A robot's forearm rolls about its own length, driven by a gearhead beside it. This gear sits on the gearhead's output shaft.

- The shaft is 14 mm in diameter with a 5 mm key, and stands 14 mm out of its shoulder, the datum.
- The mating wheel has 76 teeth of module 1.5, between 4 and 14 mm from the shoulder. Its axis is 94.5 mm away and can be shifted slightly at assembly to set the play.
- Play at the tightest spot is set to 0.015 mm, so the gear has to run true.
- Room: 52 mm radius round the shaft, and a wall 16 mm from the shoulder.
- Peak torque here is 42 N m, both ways, in grease.
- No heavy pressing against the gearhead's bearing.
- The shop can harden gears but can't grind their flanks. Yearly need: 200.

Runout decides how this gear is made. With the play set to 0.015 mm at the tightest spot, any wobble shows as extra play elsewhere. Since the flanks can't be ground after hardening, the bore is: the gear is held by its pitch circle in the chuck, and the bore comes out true to the teeth.

The distance asks for 2 × 94.5 / 1.5 - 76 = 50 teeth, 78 mm over the tips. They are 10 mm wide, like the wheel's, and a 30 mm collar of 4 mm sets them off the shoulder. Peak tooth force is 42 / 0.0375 = 1,120 N, which hardened 42CrMo4 takes.

The bore is 0.02 mm under the shaft's 14 mm, so the gear is warmed and shrunk on without force, and a keyway backs up the grip. Each tooth is cut only 0.0375 mm thin, because the movable wheel closes the rest.

The part in CadQuery (millimetres):

```python
"""Roll pinion, about z. The shaft's shoulder, the brief's datum, is at z = 175, and the shaft points to +z."""

import math
import cadquery as cq

LEAD = 0.5  # lead-in chamfer
TIGHT = 0.02  # taken off a bore that is shrunk on
SET_BACKLASH = 0.025  # taken off each tooth of pinion and wheel, in modules; shifting the wheel's axis then closes the pair to 0.015 mm at its tightest spot
KEY = 5
ELBOW_FRONT = 170
MODULE = 1.5
ROLL_TEETH = (50, 76)
ROLL_TEETH_Y = (179, 189)
GEARBOX = (82, 42, 100, 4, 91, 14)  # strain wave gearhead: pilot, length, flange, flange thickness, screw circle, shaft


def polar(radius, angle):
    return radius * math.cos(math.radians(angle)), radius * math.sin(math.radians(angle))


def gear_outline(sketch, module, teeth, backlash):
    """Involute teeth of 20 degrees, with a tooth on +u; the blank gives their tips."""
    pitch, pressure = module * teeth / 2, math.radians(20)
    base, tip, root = pitch * math.cos(pressure), pitch + module * 1.05, pitch - module * 1.25
    involute = lambda angle: math.tan(angle) - angle
    thick = module * math.pi / 2 - backlash
    half = lambda r: math.degrees(thick / (2 * pitch) + involute(pressure) - involute(math.acos(base / r)))
    radii = [root + (tip - root) * f for f in (0, 0.15, 0.4, 0.7, 1)]
    sketch = sketch.moveTo(*polar(root, -half(root)))
    for k in range(teeth):
        middle = 360 * k / teeth
        rising = [polar(r, middle - half(r)) for r in radii]
        falling = [polar(r, middle + half(r)) for r in reversed(radii)]
        sketch = (
            sketch.spline(rising[1:], includeCurrent=True)
            .lineTo(*falling[0])
            .spline(falling[1:], includeCurrent=True)
            .lineTo(*polar(root, middle + 360 / teeth - half(root)))
        )
    return sketch.close()


def tip_diameter(module, teeth):
    return module * (teeth + 2)


def keyway_top(shaft, key):
    return shaft / 2 + key / 2 - 0.2


PINION_Y = ELBOW_FRONT + GEARBOX[3] + 1
start, end = ROLL_TEETH_Y
hub = 30 / 2
tip = tip_diameter(MODULE, ROLL_TEETH[0]) / 2
bore = (GEARBOX[5] - TIGHT) / 2

# The turned blank, as (radius, z)
blank = (
    cq.Workplane("XZ")
    .polyline([
        (hub - LEAD, PINION_Y),
        (hub, PINION_Y + LEAD),
        (hub, start),
        (tip - LEAD, start),
        (tip, start + LEAD),
        (tip, end - LEAD),
        (tip - LEAD, end),
        (bore + LEAD, end),
        (bore, end - LEAD),
        (bore, PINION_Y + LEAD),
        (bore + LEAD, PINION_Y),
    ])
    .close()
    .revolve(360, (0, 0, 0), (0, 1, 0))
)

gaps = gear_outline(
    cq.Workplane("XY", origin=(0, 0, start)).circle(tip + 2),
    MODULE, ROLL_TEETH[0], SET_BACKLASH * MODULE,
).extrude(end - start)

keyway = cq.Workplane("XY", origin=(0, 0, PINION_Y)).box(
    keyway_top(GEARBOX[5], KEY), KEY, end - PINION_Y, centered=(False, True, False)
)

result = blank.cut(gaps).cut(keyway)
```
